Please design the last gear of a brush drive. It sits on a 17 mm shaft with a 5 mm key, 12 mm long, that stands 2 mm out of the shaft, and it turns at 120 rpm.

Its partner is a hardened pinion with 12 teeth of module 1.25, 20° pressure angle, profile shift +0.4 and 16 mm of face. The axes are 45 mm apart, and the ratio must be 5:1. At the motor's current limit the wheel passes on 16.1 N m.

Taking the wheel's underside as zero, a fixed flange lies 1 mm below, and another wheel turns 20 mm above. That wheel's hub, 26 mm across on the pinion's axis, begins at 15 mm. The case leaves a radius of 40 mm. Both gears run in soft lithium grease, topped up once a season. The whole machine is carried by hand, so weight counts.

A ratio of 5:1 gives 60 teeth. With the pinion shifted by +0.4, the wheel takes -0.4, and the 45 mm centres stay standard. The tips reach 76.5 mm across, 1.75 mm clear of the case.

The tooth force is 16.1 / 0.0375 = 429 N. On 14 mm of face against so small a pinion, the flank pressure is 190 x 2.5 x √(429 x 1.2 / (14 x 15)), about 740 MPa. Soft steel would pit, so the wheel is 16MnCr5: turned, hobbed, case-hardened, and then ground in the bore. The pinion is 2 mm wider, so the full face stays in mesh.

Six holes of 14 mm on a 43 mm circle take out about 100 g. They leave nearly 7 mm of rim under the teeth, and the keyway points between two of them. A 0.5 mm countersink under the bore helps the wheel on to the shaft.

The model, in CadQuery:

```python
"""Output wheel."""

import math
import cadquery as cq

SECOND_MODULE = 1.25
OUTPUT_TEETH = 60
SECOND_SHIFT = 0.4
BACKLASH = 0.08  # taken off the teeth of each gear
MAIN_BEARING = (17, 22.8, 35, 10)  # 6003-2RS: bore, over the inner ring, outside, width
OUTPUT_W, OUTPUT_HOLES, OUTPUT_HOLE_D, OUTPUT_HOLE_PCD = 14, 6, 14, 43
OUTPUT_KEY = (5, 12)
KEY_IN_HUB = {4: 1.8, 5: 2.3}


def polar(radius, angle):
    return radius * math.cos(math.radians(angle)), radius * math.sin(math.radians(angle))


def tip_radius(module, teeth, shift):
    return module * (teeth / 2 + 1 + shift)


def gear_outline(module, teeth, shift):
    """Involute teeth of 20 degrees, with one tooth on +x."""
    pitch, pressure = module * teeth / 2, math.radians(20)
    base, tip = pitch * math.cos(pressure), tip_radius(module, teeth, shift)
    root = tip - 2.25 * module
    involute = lambda a: math.tan(a) - a
    thick = module * (math.pi / 2 + 2 * shift * math.tan(pressure)) - BACKLASH
    half = lambda r: math.degrees(thick / (2 * pitch) + involute(pressure) - involute(math.acos(base / r)))
    middle = root + 0.4 * (tip - root)
    outline = cq.Workplane("XY").moveTo(*polar(root, -half(root)))
    for k in range(teeth):
        at = 360 / teeth * k
        if k > 0:
            outline = outline.lineTo(*polar(root, at - half(root)))
        outline = (
            outline.threePointArc(polar(middle, at - half(middle)), polar(tip, at - half(tip)))
            .lineTo(*polar(tip, at + half(tip)))
            .threePointArc(polar(middle, at + half(middle)), polar(root, at + half(root)))
        )
    return outline.close()


def hub_keyway(bore, key, width):
    """The broached keyway of a hub, on +x."""
    return cq.Workplane("XY").box(bore / 2 + KEY_IN_HUB[key[0]], key[0], width, centered=(False, True, False))


bore = MAIN_BEARING[0]
wheel = (
    gear_outline(SECOND_MODULE, OUTPUT_TEETH, -SECOND_SHIFT)
    .extrude(OUTPUT_W)
    .faces("<Z")
    .workplane()
    .cskHole(bore, bore + 1, 90)
    .cut(hub_keyway(bore, OUTPUT_KEY, OUTPUT_W))
    .faces(">Z")
    .workplane()
    .polarArray(OUTPUT_HOLE_PCD / 2, 30, 360, OUTPUT_HOLES)
    .hole(OUTPUT_HOLE_D)
)

result = wheel
```
